Four of these hold a 4 kg sheet guard in front of a grease pump on a robot's carriage. The pump stands 212 mm out from the carriage plate, and its nearest edge is 27 mm from a post's centre line. Each post meets an M10 thread in the plate at one end and an M10 × 20 button screw through the 4 mm guard at the other. A ladder or a swinging load may knock the guard sideways with 200 N, and the carriage starts and stops all day. That makes 80 posts a year.

Square bar can be held with a plain spanner while the screws go in, so I saw S235 bar of 30 × 30 mm to 226 mm. That clears the pump by 14 mm in front and 12 mm at the side. Both ends are tapped M10, 18 and 20 mm deep. A 30 mm set screw joins the post to the carriage plate, half in each. The button screw reaches 16 mm into the other end.

Shared by four, a 200 N knock bends each post with 50 × 0.226 = 11 N m, or 2.5 MPa in the bar. Over half the post's width that pulls its set screw with about 750 N, or 13 MPa. The section is set less by strength than by its end face: 30 mm square seats broadly on the plate and keeps the set screw from working loose. Paint finishes it.

The part in FreeCAD (millimetres):

```python
"""Guard post."""

import FreeCAD as App
import Part
from FreeCAD import Vector

STAND_OFF = 226
WIDTH = 30
HOLE_D = 10

post = Part.makeBox(WIDTH, WIDTH, STAND_OFF, Vector(-WIDTH / 2, -WIDTH / 2, 0))
holes = [
    Part.makeCylinder(HOLE_D / 2, 18),
    Part.makeCylinder(HOLE_D / 2, 20, Vector(0, 0, STAND_OFF - 20)),
]

result = post.cut(holes)
Part.show(result)
```
